- Job: closes the battery opening at the back of a round robot base, and keeps the battery pressed into its socket.
- Datum: the floor under the base's centre, x forward.
- Cover around the opening: a cone of 257 mm radius at z = 18, narrowing upward at 3°. Its top edge, at z = 155, is rounded by 16 mm. The opening is 216 mm wide and starts at z = 74. Another cover begins at z = 150, and the door must stay below it.
- Four rubber nuts for M4 screws sit in the cover at bearings 152° and 208°, z = 92 and 128; their flanges stand 1 mm proud.
- Battery: 5.6 kg, rear face at x = −214, centred at z = 110. A foam strip, 120 × 20 × 9 mm, is to press on it, squeezed to 6 mm.
- It is opened often by mechanics, and kicked. 500 a year.

The door has to follow a cone outside and reach far inward to the battery. A moulding gives both in one piece, so it is injection-moulded ABS.

Its 2.5 mm wall runs 1 mm outside the cover, on the nuts' flanges. It is 264 mm wide and spans z = 62 to 149, which laps the opening by 24 mm at each side and 12 mm below.

Three level ribs, 120 mm long and 8 mm apart, carry the foam strip at x = −220, so that it is squeezed from 9 to 6 mm. They are 26 to 33 mm deep because the wall curves away. They taper by 0.6° a side and have 0.8 mm root radii. At about 2.2 mm their roots are thick for this wall, so sink marks are to be checked under the paint.

The screw holes point two ways round the cone, neither of them along the mould's draw, so they are drilled in a jig; that keeps slides out of the mould.

CAD program (CadQuery, mm):

```python
"""B battery door."""

import math
import cadquery as cq

WALL = 2.5
ROOT_R = 0.8
CLEAR = {4: 4.5}
CHASSIS_Z = 70
CHASSIS_T = 6
FLOOR = CHASSIS_Z + CHASSIS_T
BATTERY_X = -214
BATTERY = (215, 210, 68)
DOOR = 132
FOAM_Z = FLOOR + BATTERY[2] / 2
FOAM_FITTED = 6
LID_GAP = 1
B_SKIRT_LOW = 18
B_SKIRT = (257, 155, 16)  # radius, top, edge
B_SEAM_Z = 150
B_DRAFT = 3
B_DOOR_SCREWS = [(a, z) for a in (152, 208) for z in (92, 128)]


def battery_door(outside, inside, z0, z1):
    """The moulding of a door that laps over a curved cover; its ribs carry the foam strip."""
    face = BATTERY_X - FOAM_FITTED
    room = inside
    for z in (FOAM_Z - 8, FOAM_Z, FOAM_Z + 8):
        rib = (
            cq.Workplane("YZ", origin=(face - 50, 0, z))
            .rect(120, 2.6)
            .extrude(50, taper=0.6)
        )
        root = cq.selectors.BoxSelector((face - 36, -61, z - 2), (face - 20, 61, z + 2))
        room = room.cut(rib).edges(root).fillet(ROOT_R)
    panel = (
        cq.Workplane("YZ", origin=(-400, 0, (z0 + z1) / 2))
        .rect(2 * DOOR, z1 - z0)
        .extrude(200)
        .edges("|X")
        .fillet(12)
    )
    return outside.cut(room).intersect(panel)


def b_skirt_radius(z):
    return B_SKIRT[0] - math.tan(math.radians(B_DRAFT)) * (z - B_SKIRT_LOW)


def b_skirt_step(inset):
    low, top, edge = B_SKIRT_LOW, B_SKIRT[1] - inset, B_SKIRT[2] - inset
    return (
        cq.Workplane("XZ")
        .polyline([
            (0, low),
            (b_skirt_radius(low) - inset, low),
            (b_skirt_radius(top) - inset, top),
            (0, top),
        ])
        .close()
        .revolve(360, (0, 0, 0), (0, 1, 0))
        .faces(">Z")
        .edges()
        .fillet(edge)
    )


def b_door_hole(bearing, z):
    """A screw hole square to the skirt."""
    lean = cq.Plane(
        origin=(b_skirt_radius(z), 0, z),
        xDir=(0, 1, 0),
        normal=(1, 0, math.tan(math.radians(B_DRAFT))),
    )
    return (
        cq.Workplane(lean)
        .workplane(offset=LID_GAP + WALL - 8)
        .circle(CLEAR[4] / 2)
        .extrude(12)
        .rotate((0, 0, 0), (0, 0, 1), bearing)
    )


result = battery_door(b_skirt_step(-LID_GAP - WALL), b_skirt_step(-LID_GAP), 62, B_SEAM_Z - 1)
for bearing, z in B_DOOR_SCREWS:
    result = result.cut(b_door_hole(bearing, z))
```
